When a workshop takes off a drone's water lance, the two stays that brace it are unscrewed at one end and swung alongside it. They then need something to hold them, so they don't rattle or scratch.

The lance is a straight carbon tube of 40 mm outside diameter; its axis is the datum. The clip is pushed on from the tube's end and then stays in its place. The stays are 12 mm aluminium tubes of about 0.1 kg each. Each stays screwed to the lance at its other end, 506 mm along from the clip, and swings on that screw, which stands 33 mm from the lance's axis and 25° below level. The stays should lie along the lance, one on either side. They go in and out by hand, from the outside, without tools, and must stay put on a rough road. No drilling of the lance, please: it carries water at 20 bar.

It lives outdoors, in rain and spray. One clip per drone, 100 a year.

A hundred a year doesn't pay for a mould, and a snap jaw wants a tough, springy plastic. I print the clip from PA12 powder, which needs no supports inside the jaws.

It is one flat profile, 12 mm long. A closed ring with a 40.5 mm bore and a 1.75 mm wall slides over the lance and leaves a thin gap for the glue. A powder print holds such a bore only to about ±0.3 mm, so a 40.2 mm one could come out at 39.9 mm and not go on. This one comes out at 40.2 mm or more. A 5 mm high bridge on each side leads to a jaw.

The jaws have an 11.7 mm bore. With the stay's own size, 12 mm, a jaw printed 0.3 mm too wide would let it rattle; this one is then still no wider than the stay. Each opens outward through a 10 mm mouth. The stay has to spread the lips by 1 mm a side to get in or out, which a thumb can do, and 0.1 kg on a rough road can't easily undo. The jaw's wall is 1.8 mm, thin enough to flex.

The stays swing in planes that dip 25° below level, so both jaws stand 25° below level too, 33 mm from the lance's axis like the stays' screws. Level with the lance, each jaw's centre would be 33 × sin 25° = 13.9 mm out of its stay's plane. The stay would have to be bent that far, or tilted on a slackened screw, to go in, and would then lie 1.6° askew. The ring can turn on the lance until its glue has set, so it is glued with both stays lying in their jaws.

The model, in build123d:

```python
"""Stay clip. Two open jaws that keep the stays when they are unscrewed from the legs."""

from build123d import *

SIDES = (1, -1)
LANCE_D = 40
STAY_D = 12
STAY_REACH, STAY_DROOP = 33, 25  # the stays' screws: from the lance's axis, and degrees below level
RING_BORE, JAW_BORE = LANCE_D + 0.5, STAY_D - 0.3  # a powder print holds them to 0.3

jaws = [Rot(0, 0, 90 - s * (90 + STAY_DROOP)) * Pos(STAY_REACH, 0) for s in SIDES]  # in each, x runs outward
with BuildPart() as clip:
    with BuildSketch():
        Circle(LANCE_D / 2 + 2)
        with Locations(*jaws):
            Rectangle(STAY_REACH, 5, align=(Align.MAX, Align.CENTER))
            Circle(JAW_BORE / 2 + 1.8)
            Circle(JAW_BORE / 2, mode=Mode.SUBTRACT)
            Rectangle(STAY_D, STAY_D - 2, align=(Align.MIN, Align.CENTER), mode=Mode.SUBTRACT)
        Circle(RING_BORE / 2, mode=Mode.SUBTRACT)
    extrude(amount=6, both=True)

result = clip.part
```
